Between the hip housing of a wearable robot and the end plate that ties it to the back frame, this piece bridges a 20 mm gap and carries 680 N across its axis, a twist of up to 211 N m about the axis and the bending from a leg force acting 44 mm inward of the housing's face. Both neighbours have a 22 mm centring bore on the common axis, 4 mm deep in the end plate and 11 mm in the housing, two 6.03 mm dowel holes opposite each other on a 49 mm circle (the end plate has a second pair at right angles, for use on the other side of the body), and eight M4 screw places on a 38 mm circle, offset 22.5° from the dowels. On the motor's side only, a cover with part of a 66.6 mm round opening borders the first 8 mm above the housing; there the housing's motor room is open toward the spacer and reaches 12.5 mm under its rim, so the spacer must close it. Use is indoors, and 200 are made a year.

Twist is the governing load. Two 6 mm dowels at a radius of 24.5 mm would each take 211 / (2 × 0.0245) = 4.3 kN, or 152 MPa in shear, even without friction from the eight screws. They are pressed into the spacer and slide into both neighbours, so the joint can be taken apart.

The body is turned from 6061 bar, 66 mm in diameter, which uses nearly all of the cover's opening and gives broad faces against bending. Spigots of 21.96 mm, 4 mm long toward the housing and 3 mm toward the end plate, centre it.

Eight 4.5 mm holes pass the screws. Six 12 mm holes between them save weight, and none is placed at the dowels. One of the six opens into the motor room, and the end plate closes its far end. A 16 mm bore runs through the middle, and a shallow groove goes round the outside.

The part in FreeCAD (millimetres):

```python
"""Hip spacer. z runs along its axis, from the housing's face at 58 to the end plate's at 78."""

import math
import FreeCAD as App
import Part
from FreeCAD import Vector

CASE_TOP = 58
PLATE_Z = 78
CLEAR = {2.5: 2.9, 3: 3.4, 4: 4.5, 5: 5.5, 6: 6.6, 8: 9}


def polar(r, angle):
    return (r * math.cos(math.radians(angle)), r * math.sin(math.radians(angle)))


def circle_of(pcd, count, start=0):
    return [polar(pcd / 2, start + 360 * k / count) for k in range(count)]


SPACER_SCREWS = circle_of(38, 8, 22.5)
SPACER_PCD = 49
SPACER_DOWELS = circle_of(SPACER_PCD, 2, 90)


def turned(profile):
    """Revolves (diameter, z) about the z axis."""
    points = [Vector(d / 2, 0, z) for d, z in profile]
    face = Part.Face(Part.makePolygon(points + points[:1]))
    return face.revolve(Vector(0, 0, 0), Vector(0, 0, 1), 360)


def drilled(places, d, z0, z1):
    return [Part.makeCylinder(d / 2, z1 - z0, Vector(x, y, z0)) for x, y in places]


HIP_SPACER = [(16, CASE_TOP - 4), (21, CASE_TOP - 4), (21.96, CASE_TOP - 3.5), (21.96, CASE_TOP), (66, CASE_TOP), (66, 70), (62, 70), (62, 72), (66, 72), (66, PLATE_Z), (21.96, PLATE_Z), (21.96, PLATE_Z + 2.5), (21, PLATE_Z + 3), (16, PLATE_Z + 3)]

spacer = turned(HIP_SPACER)
holes = drilled(SPACER_SCREWS, CLEAR[4], CASE_TOP, PLATE_Z)
holes += drilled(SPACER_DOWELS, 6, CASE_TOP, PLATE_Z)
holes += drilled([polar(24, a) for a in range(0, 360, 45) if a % 180 != 90], 12, CASE_TOP, PLATE_Z)  # save weight

result = spacer.cut(holes)
Part.show(result)
```
